- Guides a 4 mm stainless rod between the glue seal and the air seal of a dispensing valve. Any leak past either seal must escape here.
- Datum: the joint face between valve body, below, and gland, above.
- Body: 8 mm bore, 17 mm deep. A lip seal 3 mm high fills its bottom. A 2 mm weep hole enters from one side, 6 mm below the datum.
- Gland: recess 12 mm across and 4 mm deep, then an O-ring groove 6.6 mm across that is open towards the bush. Its rod hole is 4.3 mm.
- The bush must line up gland and body, and close the O-ring groove.
- Rod motion: 2 mm at 100 mm/s, without lubricant supply.
- Yearly need: 300.

One turned piece can guide, align and vent. Phosphor bronze suits a stainless rod that runs nearly dry.

The 4.1 mm bore is tighter than the gland's 4.3 mm, so the rod touches bronze before it can touch the gland. Bore, shank and collar are cut in one set-up, which keeps them on one axis.

The shank is 7.98 mm across and 13.7 mm long, leaving 0.3 mm above the lip seal. The collar is 11.98 mm across and 3.9 mm high. It rests on the body, centres the gland and closes the O-ring groove to within 0.1 mm.

A waist 6.5 mm across and 3 mm long lies level with the weep hole. A 2 mm cross hole joins it to the bore. Leakage can run round the waist, so the bush may go in at any angle. Lead-ins of 0.3 mm help it into both bores.

The model, in CadQuery:

```python
"""Rod bush."""

import cadquery as cq

SLIP_FIT = 0.02
LEAD_IN = 0.3
BODY_H = 38
SPIGOT_PLAY = 0.1
ROD_BORE = 4.1
CHAMBER_H = 21
PACKING_D, PACKING_H, PACKING_PLAY, BUSH_COLLAR, BUSH_WAIST, WEEP_D, WEEP_Z = 8, 3, 0.3, (12, 4), (6.5, 3), 2, 32

BUSH_L = BODY_H - CHAMBER_H - PACKING_H - PACKING_PLAY


def turned(profile):
    """A body of revolution about z from (radius, z) corners."""
    return cq.Workplane("XZ").polyline(profile).close().revolve(360, (0, 0, 0), (0, 1, 0))


bore, r, collar, top = ROD_BORE / 2, (PACKING_D - SLIP_FIT) / 2, (BUSH_COLLAR[0] - SLIP_FIT) / 2, BUSH_COLLAR[1] - SPIGOT_PLAY
weep = WEEP_Z - BODY_H
waist, low, high = BUSH_WAIST[0] / 2, weep - BUSH_WAIST[1] / 2, weep + BUSH_WAIST[1] / 2

bush = turned([(bore, -BUSH_L), (r - LEAD_IN, -BUSH_L), (r, LEAD_IN - BUSH_L), (r, low), (waist, low), (waist, high), (r, high), (r, 0),
               (collar, 0), (collar, top - LEAD_IN), (collar - LEAD_IN, top), (bore, top)])
weep_hole = cq.Workplane("YZ", origin=(0, 0, weep)).circle(WEEP_D / 2).extrude(-r)

result = bush.cut(weep_hole)
```
